This cross shaft racks a draw-out circuit breaker: a pinion turns it through 140°, and a crank at each end moves one side of the carriage. 3,000 are needed a year. Sizes in mm from the middle; both ends are alike except for the pinion.

- Pinion: teeth 20 wide about the middle, hub 36 round from 10 to 24 on one side.
- Torque: 900 N x 36 mm = 32 N m, shared by the cranks.
- Crank webs at 181.5 to 186.5 and 196.5 to 201.5; a cam at 202.8 to 206.8 with a 1.3 washer on each face. Bores are cut to suit the shaft, in hubs at least 32 round.
- Cranks and cams must keep the same angle at both ends.
- Bushes: bore 14.95, from 208.7 to 218.5.
- In a short circuit each crank bears 8.3 kN at 191.5, aimed at the shaft's axis. The shaft must not take a set.

Racking asks little of this shaft; the short circuit sizes it. The 8.3 kN acts 22 mm inside the middle of the bush: 8.3 x 22 = 183 N m.

The crank seats are 20 across with two flats at 16. There the moment gives about 310 MPa at a flat's corner, too close to the yield of ordinary structural steel. Hence 42CrMo4, turned and zinc plated. Between the cranks the shaft is 25 across, and far less stressed.

The thick middle also keeps the carriage square. Half the torque, 16 N m, twists the longer side by only 0.06°.

The flats are cut alike at both ends, so cranks and cams can't slip. Each would also go on half a turn out, so the two ends must be compared before the bushes go on. Cranks and cams stack between the shoulder at 181.5 and the bush. The pinion is held by a 6 mm cross pin at 17, through its hub.

The journals are 14.88, with 0.07 of play, and the shoulders leave 1.2 of end play.

CAD program (CadQuery, mm):

```python
"""Racking shaft. The cranks and the lift cams sit on flats, between a shoulder and the bush in the wall."""

import cadquery as cq

SIDES = (1, -1)
CARRIAGE_X = 189
CARRIAGE_T = 5
PINION_HUB = 36
PINION_PIN = 17
RACK_SHAFT_D = 25
RACK_SEAT_D = 20
WEB_T = 5
WEB_GAP = 10
THROW_X = CARRIAGE_X + CARRIAGE_T / 2
WEB_X = THROW_X - WEB_GAP / 2 - WEB_T
LIFT_CAM_X = 202.8
LIFT_CAM_T = 4
CAM_FLATS = 16
SHIM_T = 1.3
JOURNAL_D = 15
JOURNAL_FIT = 0.12


def turned(start, *steps, edge=0.3):
    """Revolves steps (diameter, length) about z, from z = start, and breaks the two end edges."""
    points, z = [], start
    for d, length in steps:
        points += [(d / 2, z), (d / 2, z + length)]
        z += length
    first, last = points[0][0], points[-1][0]
    points = [(first - edge, start), (first, start + edge), *points[1:-1], (last, z - edge), (last - edge, z)]
    return cq.Workplane("XZ").polyline([(0, start), *points, (0, z)]).close().revolve(360, (0, 0), (0, 1))


half, journal = LIFT_CAM_X + LIFT_CAM_T + SHIM_T, (JOURNAL_D - JOURNAL_FIT, 11)
seat = (RACK_SEAT_D, half - WEB_X)
shaft = turned(-half - journal[1], journal, seat, (RACK_SHAFT_D, 2 * WEB_X), seat, journal, edge=0.8)
shaft = shaft.cut(cq.Workplane("YZ", origin=(-PINION_HUB / 2, 0, PINION_PIN)).circle(6 / 2).extrude(PINION_HUB))
for end in SIDES:
    flats = (
        cq.Workplane("XY", origin=(0, 0, end * WEB_X))
        .pushPoints([(0, s * (CAM_FLATS / 2 + 11) / 2) for s in SIDES])
        .rect(20, 11 - CAM_FLATS / 2)
        .extrude(end * (half - WEB_X))
    )
    shaft = shaft.cut(flats)

result = shaft
```
